- A column in which a sampler's 3 mm probe is rinsed. Fresh liquid enters from below, overflows, and is drawn off separately.
- Datum: the probe's axis; heights from the bench.
- Probe: raised tip at 248 mm, lowest tip at 98 mm. At least 115 mm of it must be wetted.
- Support: two pegs of 9.9 mm, 12 mm long, at heights of 125 and 205 mm, 10.5 mm to the right of the probe's axis. Their shoulders are 23 mm behind it. Each has a 7.6 mm groove, 4.15 mm wide, centred 7.5 mm from the shoulder.
- Two hoses of 3.2 mm bore come from behind, on M5 fittings.
- A tray slides out below: keep clear under 75 mm.
- Room: 42 mm to the right of the axis, 45 mm in front.
- Flow up to 80 mL/min of dilute acid. It comes off by hand for cleaning.
- 1,000 a year.

To wet 115 mm of probe, the well must be deep and narrow. A moulding core 148 mm long would need draft that widens the bore by 3 mm, so I drill the wells in square polypropylene bar.

The bar is 46 mm square and stands from 78 to 242 mm, 6 mm under the raised tip. Two 18 mm wells lie 21 mm apart, which leaves 3 mm between them. The probe enters one; the other takes the overflow. A notch in the wall between them, 8 mm deep, sets the level at 228 mm, so 130 mm of probe is wetted. A shallow 40 mm cup on top catches splashes and leads them back.

Hose holes enter both wells near their floors, at 96 mm. Two flat-bottomed bores in the rear face slide over the pegs. A cross hole at the upper one takes a thumbscrew that locks in the groove, with 4.5 mm of wall left to the well.

The part in CadQuery (millimetres):

```python
"""Rinse station. The origin is on the bench, midway between the wells, 10.5 mm to the right of the probe's axis; x runs to the rear, y to the left, z up."""

import cadquery as cq

RINSE, RINSE_R, RINSE_Z = 46, 9, (78, 242)  # it ends under the raised probe; the tray slides out below its lower end
RINSE_WELL, RINSE_PITCH, RINSE_SILL, RINSE_FLOOR, RINSE_CUP = 18, 21, 236, 88, 40
WEIR = (10, 8)  # between the wells: width, depth
RINSE_POSTS = (125, 205)
POST_D = 10
POST_IN = 12
LATCH_X = 7.5
BARB_Z = 96
LEAD_IN = 0.5  # chamfer at the mouths of the peg bores


def rinse_wells():
    """y of the rinse well and of the drain well, from the station's axis."""
    return (RINSE_PITCH / 2, -RINSE_PITCH / 2)


def bored(y, d, top, floor):
    """A blind hole that ends in the drill's point."""
    return (
        cq.Workplane("XZ", origin=(0, y, 0))
        .polyline([(0, top), (d / 2, top), (d / 2, floor), (0, floor - 0.3 * d)])
        .close()
        .revolve(360, (0, 0, 0), (0, 1, 0))
    )


low, top = RINSE_Z
station = (
    cq.Workplane("XY", origin=(0, 0, low))
    .rect(RINSE, RINSE)
    .extrude(top - low)
    .edges("|Z")
    .fillet(RINSE_R)
)

# peg bores, flat-bottomed, with a lead-in
seats = (
    cq.Workplane("YZ", origin=(RINSE / 2, 0, 0))
    .pushPoints([(0, z) for z in RINSE_POSTS])
    .circle(POST_D / 2)
    .extrude(-(POST_IN + 1))
)
station = station.cut(seats).faces(">X").edges("%CIRCLE").chamfer(LEAD_IN)

# cup and weir
cup = cq.Workplane("XY", origin=(0, 0, RINSE_SILL)).circle(RINSE_CUP / 2).extrude(top - RINSE_SILL)
weir = cq.Workplane("XY", origin=(0, 0, RINSE_SILL)).circle(WEIR[0] / 2).extrude(-WEIR[1])
station = station.cut(cup).cut(weir)

# wells and their barb holes
for y in rinse_wells():
    station = station.cut(bored(y, RINSE_WELL, RINSE_SILL, RINSE_FLOOR))
    station = station.cut(cq.Workplane("YZ").center(y, BARB_Z).circle(5 / 2).extrude(RINSE / 2))

# latch hole, from the upper peg bore out to the left
latch = (
    cq.Workplane("XZ")
    .center(RINSE / 2 - LATCH_X, RINSE_POSTS[1])
    .circle(4 / 2)
    .extrude(-RINSE / 2)
)

result = station.cut(latch)
```
